- Gathers the cables of a hanging robot's three drives, and carries its outside sockets.
- Datum: centre of the base plate's flat top; x right, y to the rear, z up.
- In the plate, at 30°, 150° and 270°: M5 threads at radius 66 mm, 18 mm cable holes at radius 97.
- Earth tag on the plate: screw at (-40, 34), lead toward +x. Earth bar 46 × 8 mm, earthing the box: M4 threads at (3, 34) and (41, 34).
- Circuit board 72 × 44, M3 screws at 64 × 36, centred on (0, -6).
- Rear sockets: power, cut-out 74 × 24 with M3 screws at 86 × 17.5, at x = 4; M25 × 1.5 at 70; M16 × 1.5 at -76; 16 mm button at -55. Threaded shanks are 9 mm long.
- Lid: 3 mm, on a 1.2 mm gasket to be squeezed to 1 mm.
- Free height over the plate: 65 mm.
- IP54; 100 a year.

The cable holes sit in three corners, so the box is a triangle, 69 mm from centre to each wall and 55 mm high. At 100 a year I mill it from 6061 plate; a casting would need a tool and the same sealing faces cut afterwards.

The walls are 10 mm. That gives the 9 mm socket shanks full thread, and room on top for a rim, nine M3 threads and a bead 2 mm wide along the inner edge. The bead stands 0.2 mm high and squeezes the gasket inside the screws, so the screw holes lie outside the seal. Underneath, a groove 1.9 mm deep for 2.5 mm cord runs wholly under the wall.

The floor is 5 mm. A 36 × 12 mm window lets the earth tag reach the plate, and a land 0.5 mm deep takes the earth bar; it is masked from the paint. A notch in the rear rim lets a screwdriver lift the lid.

The model, in CadQuery:

```python
"""Junction box. Seen from above, it is drawn turned 30° anticlockwise from the brief's axes; places along the rear wall count toward the brief's -x."""

import math
import cadquery as cq

LEGS = (0, 120, 240)
GASKET_T = 1.2
GASKET_GAP = 1
GROOVE_W = 3.4
GROOVE_DEPTH = 1.9
PITCH = {3: 0.5, 4: 0.7, 5: 0.8, 6: 1, 8: 1.25, 12: 1.75}  # ISO 261
TAP_DRILL = {3: 2.5, 4: 3.3, 5: 4.2, 6: 5, 8: 6.8, 12: 10.2}
CLEAR = {3: 3.4, 4: 4.5, 5: 5.5, 6: 6.6, 8: 9}  # ISO 273
CABLE_HOLE_R, CABLE_HOLE_D = 97, 18  # in the corners of the box
BOX_APOTHEM, BOX_CORNER_R, BOX_H = 69, 8, 55
BOX_WALL, BOX_FLOOR, BOX_INNER_R, BOX_RIM = 10, 5, 10.5, 1.5
BOX_SCREW_R = 66
BOX_SEAL_INSET, BOX_SEAL_R = 5, 12  # the O-ring between box and plate
EARTH_AT = (-40, 34)
EARTH_WINDOW, LAND_DEPTH = (36, 12), 0.5  # the earth tag reaches the plate through the window; the earth bar lies on a bare land of this depth in the floor
BAR_AT = (22, 34)
BAR_SIZE = (46, 8, 6)
BAR_LAND_W = 10
BAR_HOLE_STEP = 38
LID_T = 3
LID_SCREW_INSET = 6.2
LID_SCREW_STEP = 85
LID_SCREW_DEPTH = 8
LID_BEAD_W = 2  # a bead along the ledge's inner edge squeezes the lid's gasket; the screws draw it down on the bed round the bead
LID_NOTCH_X, LID_NOTCH_W, LID_NOTCH_DEPTH = -42, 8, 3  # in the rear rim, to lever the lid up
PORT_Z = 27  # ports in the rear wall: their height, and their places along it
HYBRID_X, BUTTON_X, POWER_X, SIGNAL_X = 76, 55, -4, -70
POWER_CUTOUT = (74, 24)
CUTOUT_R = 3.5
POWER_HOLES = (86, 17.5)
HYBRID_THREAD = 16
SIGNAL_THREAD = 25
BUTTON_HOLE = 16.2
BOARD_HOLES = (64, 36)
BOARD_AT = (0, -6)


def sin(angle):
    return math.sin(math.radians(angle))


def cos(angle):
    return math.cos(math.radians(angle))


def turned(x, y, angle):
    return (x * cos(angle) - y * sin(angle), x * sin(angle) + y * cos(angle))


def on_legs(points):
    """Places given as (t, r), t from the centre out to a wall and r along it, repeated at all three walls, as (x, y)."""
    return [turned(t, -r, leg) for leg in LEGS for t, r in points]


def on_circle(diameter, count, start=0):
    return [turned(diameter / 2, 0, start + 360 * k / count) for k in range(count)]


def corners(size, centre=(0, 0)):
    return [(centre[0] + i * size[0] / 2, centre[1] + j * size[1] / 2) for i, j in ((1, 1), (-1, 1), (-1, -1), (1, -1))]


def level(z):
    return cq.Workplane("XY", origin=(0, 0, z))


def drilled_depth(thread, depth):
    return depth + 3 * PITCH[thread]


def triangle(inset, corner_r, height, z=0):
    """A prism on the junction box's outline, set in from its outside."""
    points = on_circle(4 * (BOX_APOTHEM - inset), 3, 60)
    return level(z).polyline(points).close().extrude(height).edges("|Z").fillet(corner_r)


CABLE_HOLES = on_circle(2 * CABLE_HOLE_R, 3, 60)
BOX_SCREWS = on_circle(2 * BOX_SCREW_R, 3, 60)
LID_SCREWS = on_legs([(BOX_APOTHEM - LID_SCREW_INSET, k * LID_SCREW_STEP) for k in (-1, 0, 1)])
REAR_ANGLE = LEGS[1] - 90  # turns +Y into the rear wall's normal
BOARD_SCREWS = [turned(x, y, REAR_ANGLE) for x, y in corners(BOARD_HOLES, BOARD_AT)]
BAR_SCREWS = [turned(BAR_AT[0] + side * BAR_HOLE_STEP / 2, BAR_AT[1], REAR_ANGLE) for side in (1, -1)]
EARTH_SLOT = turned(EARTH_AT[0] + (EARTH_WINDOW[0] - EARTH_WINDOW[1]) / 2, EARTH_AT[1], REAR_ANGLE)  # its centre
BAR_SLOT = turned(*BAR_AT, REAR_ANGLE)
REAR_WALL = cq.Plane(
    origin=(*turned(BOX_APOTHEM, 0, LEGS[1]), PORT_Z),
    xDir=(*turned(-1, 0, REAR_ANGLE), 0),
    normal=(*turned(1, 0, LEGS[1]), 0),
)
LEDGE_Z = BOX_H - LID_T - GASKET_GAP
LID_BED_Z = BOX_H - LID_T - GASKET_T


def box_groove():
    outer = triangle(BOX_SEAL_INSET - GROOVE_W / 2, BOX_SEAL_R + GROOVE_W / 2, GROOVE_DEPTH)
    return outer.cut(triangle(BOX_SEAL_INSET + GROOVE_W / 2, BOX_SEAL_R - GROOVE_W / 2, GROOVE_DEPTH))


def lid_bed():
    """The ledge between the rim and the bead."""
    outer = triangle(BOX_RIM, BOX_CORNER_R - BOX_RIM, BOX_H, LID_BED_Z)
    return outer.cut(triangle(BOX_WALL - LID_BEAD_W, BOX_INNER_R + LID_BEAD_W, BOX_H, LID_BED_Z))


box = (
    triangle(0, BOX_CORNER_R, BOX_H)
    .cut(box_groove())
    .cut(triangle(BOX_WALL, BOX_INNER_R, BOX_H, BOX_FLOOR))
    .cut(triangle(BOX_RIM, BOX_CORNER_R - BOX_RIM, BOX_H, LEDGE_Z))
    .cut(lid_bed())
)
box = (
    box.copyWorkplane(level(LEDGE_Z))
    .pushPoints(LID_SCREWS)
    .hole(3, LID_SCREW_DEPTH)
    .pushPoints(LID_SCREWS)
    .hole(TAP_DRILL[3], drilled_depth(3, LID_SCREW_DEPTH))
)
box = (
    box.copyWorkplane(level(BOX_FLOOR))
    .pushPoints(CABLE_HOLES)
    .hole(CABLE_HOLE_D, BOX_FLOOR)
    .pushPoints(BOX_SCREWS)
    .hole(CLEAR[5], BOX_FLOOR)
    .pushPoints(BAR_SCREWS)
    .hole(CLEAR[4], BOX_FLOOR)
    .pushPoints([EARTH_SLOT])
    .slot2D(*EARTH_WINDOW, REAR_ANGLE)
    .cutBlind(-BOX_FLOOR)
    .pushPoints([BAR_SLOT])
    .slot2D(BAR_SIZE[0] + BAR_LAND_W, BAR_LAND_W, REAR_ANGLE)
    .cutBlind(-LAND_DEPTH)
    .pushPoints(BOARD_SCREWS)
    .hole(3, BOX_FLOOR)
)

# ports
power_cutout = (
    cq.Workplane(REAR_WALL)
    .pushPoints([(POWER_X, 0)])
    .rect(POWER_CUTOUT[0] - 2 * CUTOUT_R, POWER_CUTOUT[1] - 2 * CUTOUT_R)
    .offset2D(CUTOUT_R)
    .extrude(-BOX_WALL)
)
box = (
    box.cut(power_cutout)
    .copyWorkplane(cq.Workplane(REAR_WALL))
    .pushPoints(corners(POWER_HOLES, (POWER_X, 0)))
    .hole(3, BOX_WALL)
)
for x, diameter in ((HYBRID_X, HYBRID_THREAD), (BUTTON_X, BUTTON_HOLE), (SIGNAL_X, SIGNAL_THREAD)):
    box = box.pushPoints([(x, 0)]).hole(diameter, BOX_WALL)

box = (
    box.pushPoints([(LID_NOTCH_X, BOX_H - PORT_Z)])
    .slot2D(2 * (BOX_H - LEDGE_Z) + LID_NOTCH_W, LID_NOTCH_W, 90)
    .cutBlind(-LID_NOTCH_DEPTH)
)

result = box
```
